This piece holds a welding torch on the arm that swings it. Datum: the torch's axis (z, up), at the middle of its insulating shells; y away from the arm.
- Two half shells, 25 mm across, from z −18 to 16, with a 28 mm flange above that. They lift out upward with the torch, whose nozzle is 24 mm across. An M8 hand screw from the +y side squeezes them.
- The arm's outer face is at y −21. Its split eye, 12 mm bore and 12 thick, lies along y at z 25. The clamp must turn there by 360°, and stay on when the eye is slack.
- On the arm, 40 mm from that eye, a screw head stands out 4.2 mm.
- The hose pulls 25 N, up to 150 mm from the eye's axis.
- Spatter and radiant heat. 300 a year.

The shells must leave upward, so the clamp is a closed barrel with a straight 25 mm bore that the nozzle also passes. It is 38 mm across, and set 2.5 mm toward the hand screw: that gives the M8 thread 9 mm of wall, while 4 mm is enough at the back.

A shank just under 12 mm thick turns in the arm's eye. It is 12.2 mm long with an M5 thread in its end, so a washer there retains the clamp without gripping the arm. The shank sits above the barrel on a lug that starts 14.5 mm from the axis, just clear of the shells' flange.

Turned right round, the barrel passes over the arm's screw head. A 4.5 mm thick pad, only on the half next to the shank, holds the barrel off the arm and clears the 4.2 mm head. I mill it all from one piece of 6061 and anodise it, with 3 mm radii on the barrel's rims.

CAD program (CadQuery, mm):

```python
"""Torch clamp."""

import cadquery as cq

PITCH = {3: 0.5, 4: 0.7, 5: 0.8, 6: 1, 8: 1.25, 10: 1.5, 12: 1.75}
SLIP = 0.02


def both(size, centre=0):
    return centre - size, centre + size


TORCH_ARM_T = 12
EYE_D = 12
EYE_FLOAT = 0.2
SPINDLE_TAP = 10.5
CLAMP_D, CLAMP_Y, CLAMP_Z, CLAMP_EDGE_R = 38, 2.5, 18, 3  # a round barrel about the torch, set off toward the thumb screw to give its thread room
CLAMP_BACK, CLAMP_FRONT = both(CLAMP_D / 2, CLAMP_Y)
SHANK_Z, LUG_R, LUG_Y, PAD_W, PAD_T, PAD_Z, PAD_R = 25, 8, -14.5, 23, 4.5, 2, 6.5  # the pad stands the clamp clear of the screw head on the arm
SHANK_Y = CLAMP_BACK - PAD_T
SHANK_END = SHANK_Y - TORCH_ARM_T - EYE_FLOAT
SLEEVE_D = 25
SLEEVE_FLANGE = 2
CLAMP_TOP = CLAMP_Z - SLEEVE_FLANGE
THUMB_THREAD = 8


def drilled(body, plane, d, depth):
    return body.copyWorkplane(plane).circle(d / 2).cutBlind(depth)


def tapped(body, plane, d, depth):
    """A blind thread, with two pitches of the core hole under it."""
    body = drilled(body, plane, d, -depth)
    return drilled(body, plane, round(d - PITCH[d], 1), -(depth + 2 * PITCH[d]))


def clamp_head():
    """The barrel and its pad, over the height of the pad."""
    height = CLAMP_TOP - PAD_Z
    pad = cq.Workplane("XY", origin=(0, SHANK_Y / 2, PAD_Z)).rect(PAD_W, -SHANK_Y).extrude(height)
    return (
        cq.Workplane("XY", origin=(0, CLAMP_Y, PAD_Z))
        .circle(CLAMP_D / 2)
        .extrude(height)
        .union(pad)
        .edges("|Z")
        .edges(cq.selectors.BoxSelector((-PAD_W, CLAMP_BACK, PAD_Z), (PAD_W, 0, CLAMP_TOP)))
        .fillet(PAD_R)
    )


clamp = (
    cq.Workplane("XY", origin=(0, CLAMP_Y, -CLAMP_Z))
    .circle(CLAMP_D / 2)
    .extrude(CLAMP_Z + PAD_Z)
    .union(clamp_head())
    .edges("<Z or (>Z and (not <Y))")
    .fillet(CLAMP_EDGE_R)
)

lug = (
    cq.Workplane("XY", origin=(0, (SHANK_Y + LUG_Y) / 2, CLAMP_TOP))
    .rect(2 * LUG_R, LUG_Y - SHANK_Y)
    .extrude(SHANK_Z - CLAMP_TOP)
)
lug_end = cq.Workplane("XZ", origin=(0, SHANK_Y, SHANK_Z)).circle(LUG_R).extrude(SHANK_Y - LUG_Y)
shank = cq.Workplane("XZ", origin=(0, SHANK_Y, SHANK_Z)).circle((EYE_D - SLIP) / 2).extrude(SHANK_Y - SHANK_END)
clamp = clamp.union(lug).union(lug_end).union(shank).edges("<Y").chamfer(0.3)

clamp = tapped(clamp, cq.Workplane("XZ", origin=(0, SHANK_END, SHANK_Z)), 5, SPINDLE_TAP)
clamp = drilled(clamp, cq.Workplane("XY", origin=(0, 0, -CLAMP_Z)), SLEEVE_D, CLAMP_Z + CLAMP_TOP)
clamp = drilled(clamp, cq.Workplane("XZ", origin=(0, CLAMP_FRONT, 0)), THUMB_THREAD, CLAMP_FRONT)

result = clamp
```
